On the inner side of a robot's left shin the rear of a 56 mm drive sticks out and wants a dark cover, 200 a year, that also carries the leg's cable. From the knee axis and the shin's middle plane, the drive is centred 14 back and 100 down and ends 35 inward; the shin's face is 25 inward, with M3 threads 49 back at 118 and 140 down, and a second drive's ring, 60 across, centred 16 back and 159 down, reaches 32.5 inward; its screw heads, within 56 across, stand 1.7 higher, and its crank turns beyond them, up to 42.5 inward. The knee's arm ends 69 down, a plug and its cable leave the first drive toward the back, and a glued cable clip, 14 square, needs a flat place 12 back and 100 down, 46 inward.

The shape has a mirror-image twin on the other leg, so moulding would mean two tools for 200 covers each. Powder-printed PA12 needs none. The hollows don't decide it: all open straight toward the shin or outward, so a mould would need no slides either.

A 57 mm pocket slips over the drive and locates the cover with half a millimetre all round. So two M3 screws at the back are enough, in counterbores with 3 mm under the heads. The wall round the drive is 1.6, and the outer face is 4 thick and flat at 46, where the clip is glued. Its edge is rounded by 5.5.

The rest is clearance: a channel 18 high toward the back for plug and cable, a hollow of 62.4 for the second drive's ring, a cut of 58.5 from there through the outer face for that drive's screw heads and crank, and a relief under the knee's arm. Where those cuts would leave the wall running out to a thin edge, it is cut off bluntly, since a feather edge would break.

The model, in CadQuery:

```python
"""Calf inner cover left. Over the upper drive's cap."""

import math
import cadquery as cq

CLEARANCE = 3.4
COUNTERBORE = 5.7 + 0.7
SMALL_D = 56
UPPER_MOTOR, LOWER_MOTOR = (14, -100), (16, -159)
MOTOR_RING = 61.6
ANKLE_FACE = 70 / 2
CALF_SPOTS = [(49, -118), (49, -140)]
CALF_SEAT = 25  # the frame's face round each drive's cap


def belt(plane, wheels):
    """The outline of a belt laid anticlockwise round wheels (u, v, radius)."""
    def normal(a, b):
        return math.atan2(b[1] - a[1], b[0] - a[0]) - math.acos((a[2] - b[2]) / math.dist(a[:2], b[:2]))

    for k, (u, v, r) in enumerate(wheels):
        start = normal(wheels[k - 1], wheels[k])
        turn = (normal(wheels[k], wheels[(k + 1) % len(wheels)]) - start) % (2 * math.pi)
        first, middle, last = [
            (u + r * math.cos(start + turn * t), v + r * math.sin(start + turn * t)) for t in (0, 0.5, 1)
        ]
        plane = plane.lineTo(*first) if k else plane.moveTo(*first)
        plane = plane.threePointArc(middle, last)
    return plane.close()


def level(x):
    return cq.Workplane("YZ", origin=(x, 0, 0))


(y, z), high = UPPER_MOTOR, 46

part = (
    belt(level(-high), [(y, z, SMALL_D / 2 + 2.1), (50, -140, 6), (50, -116, 6)])
    .extrude(high - CALF_SEAT)
    .faces("<X").edges().fillet(5.5)
)

part = part.cut(level(4 - high).center(y, z).circle((SMALL_D + 1) / 2).extrude(high - 4 - CALF_SEAT))
part = part.cut(level(-33).center(*LOWER_MOTOR).circle((MOTOR_RING + 0.8) / 2).extrude(33 - CALF_SEAT))

# ends the wall bluntly between both drives
part = part.cut(level(4 - high).center(15, -127.5).rect(22, 15).extrude(high - 4 - CALF_SEAT))

# for the plug
part = part.cut(level(-ANKLE_FACE).center(y + 22.5, z).rect(45, 18).extrude(ANKLE_FACE - CALF_SEAT))

part = part.cut(level(-high).center(*LOWER_MOTOR).circle((SMALL_D + 2.5) / 2).extrude(high - 33))
part = part.cut(level(-33).center(0, -61.25).rect(60, 22.5).extrude(33 - CALF_SEAT))

# ends the wall bluntly under the knee arm
part = part.cut(level(-33).center(y, (z - 50) / 2).rect(22, 50).extrude(33 - CALF_SEAT))

# Clearance holes, counterbored
part = part.cut(level(-high).pushPoints(CALF_SPOTS).circle(CLEARANCE / 2).extrude(high - CALF_SEAT))
part = part.cut(level(-CALF_SEAT - 3).pushPoints(CALF_SPOTS).circle(COUNTERBORE / 2).extrude(-20))

result = part
```
